- Left side wall of a granulator's welded base. It carries half of the deck and what stands on it, up to 300 kg in all.
- Datum: x from the machine's middle, y rearward from the rotor axis, z from the floor. The wall's outer face is at x −238.
- It stands on the floor sheet at z 113, between the front sheet at y −266 and the back sheet at y 531. The deck lies on it at z 465, back to y 315.
- A motor shaft, 35 in diameter, crosses it at z 333.3. For belt tension it moves from y 373 to 410. The motor's end shield starts at x −231.
- When the machine is opened, a tail 235 wide to each side swings down to the line from y 394, z 570 to y 668, z 295.
- A belt guard is held outside by four M8 screws at y −225 and 250, z 310 and 420. Their inner side can't be reached later.
- For painting, the bare base hangs from two hooks a side, which need 40 mm holes.
- 200 a year.

The load is small: 1,500 N on 521 x 4 mm of top edge is 0.7 MPa. I take 4 mm S235 for easy welding, and it leaves 3 mm to the motor's end shield.

The wall is one flat laser-cut blank, with no bends. Its top is level at z 465 back to y 255, then slopes to z 275 at the rear. A rear end of full height would be hit, because the tail comes down to z 432 at y 531.

The shaft gets a notch open at the top, so the motor can be lowered in with its shaft in place. The notch starts at y 345 and z 308, which leaves 10 mm in front of the shaft at its foremost place and 7 below it.

Four 10.5 holes take weld nuts for the guard, so nobody has to hold a nut inside. Two 45 holes at z 398 take the paint hooks.

CAD program (FreeCAD, mm):

```python
"""Base left wall."""

import FreeCAD as App
import Part
from FreeCAD import Vector

WELD_NUT_HOLE = 10.5
BASE_T, FLOOR_T, PAD_T = 4, 3, 10
BASE_X = 238
BASE_FRONT = -270
BASE_REAR = 535
BASE_KNEE = 255
BASE_Z = 100
WALL_END_Z = 275
BASE_TOP = 465
HOOK_HOLE_D, HOOK_HOLES = 45, [(y, 398) for y in (-155, 195)]  # the base is lifted and hung for painting by them
IN_FRONT = BASE_FRONT + BASE_T
IN_REAR = BASE_REAR - BASE_T
FLOOR_Z = BASE_Z + PAD_T + FLOOR_T
MOTOR_H = 114.3
MOTOR_Y = 390
MOTOR_SOLE = 219
MOTOR_Z = MOTOR_SOLE + MOTOR_H
SHAFT_NOTCH_Y, SHAFT_NOTCH_Z = MOTOR_Y - 45, MOTOR_Z - 25
GUARD_BACK_SCREWS = [(y, z) for y in (-225, 250) for z in (310, 420)]


def discs(d, centres):
    """Cylinders through the wall at centres (y, z)."""
    return [Part.makeCylinder(d / 2, BASE_T, Vector(-BASE_X, y, z), Vector(1, 0, 0)) for y, z in centres]


corners = [(IN_FRONT, FLOOR_Z), (IN_REAR, FLOOR_Z), (IN_REAR, WALL_END_Z), (BASE_KNEE, BASE_TOP), (IN_FRONT, BASE_TOP)]
outline = Part.makePolygon([Vector(-BASE_X, y, z) for y, z in corners + corners[:1]])
wall = Part.Face(outline).extrude(Vector(BASE_T, 0, 0))

# passes the motor's shaft
notch = Part.makeBox(BASE_T, IN_REAR - SHAFT_NOTCH_Y, BASE_TOP - SHAFT_NOTCH_Z, Vector(-BASE_X, SHAFT_NOTCH_Y, SHAFT_NOTCH_Z))
inner_corner = [
    e for e in notch.Edges
    if abs(e.CenterOfMass.y - SHAFT_NOTCH_Y) < 1e-3 and abs(e.CenterOfMass.z - SHAFT_NOTCH_Z) < 1e-3
]
notch = notch.makeFillet(15, inner_corner)

wall = wall.cut(notch)
for hole in discs(WELD_NUT_HOLE, GUARD_BACK_SCREWS) + discs(HOOK_HOLE_D, HOOK_HOLES):
    wall = wall.cut(hole)

result = wall
Part.show(result)
```
